Therapists read a machine's weight relief from wire pointers that move in two upright slots in a painted sheet panel, and each slot needs a trim that borders its cut edge and frames the reading. Measured from the slot's centre on the panel's face, the slot is 210 mm high and 16 wide with round ends, the pointer is 4 mm thick, ends 7 mm in front of the panel and travels between 80 mm below and 95 above, and a name plate begins 81 mm to one side. The trim carries no load, is wiped with disinfectant, and 60 are needed a year.

Disinfectant and bare cut edges point to stainless steel. A flat ring in 1.52 mm 304 sheet, laser cut and brushed, needs no paint that could chip at the slot.

The opening repeats the slot, 210 × 16 mm with round ends, so it takes nothing from the pointer's travel and leaves 6 mm on each side of the wire. A border of 11 mm all round gives 232 × 38 mm outside. That borders the panel's cut edge, offers enough area for adhesive, and stays 62 mm from the name plate.

Thickness matters for reading. The pointer still stands 5.5 mm in front of the bezel, so it can be seen from the side.

CAD program (CadQuery, mm):

```python
"""Slot bezel, drawn lying flat: the slot's height runs along x, and the panel's face is z = 0."""

import cadquery as cq

SHEET = 1.52
POINTER_SLOT, BEZEL_W = (1540, 1750, 16), 38

slot = POINTER_SLOT
outside = BEZEL_W

length, width = slot[1] - slot[0], slot[2]

result = (
    cq.Workplane("XY")
    .slot2D(length + outside - width, outside)
    .slot2D(length, width)
    .extrude(SHEET)
)
```
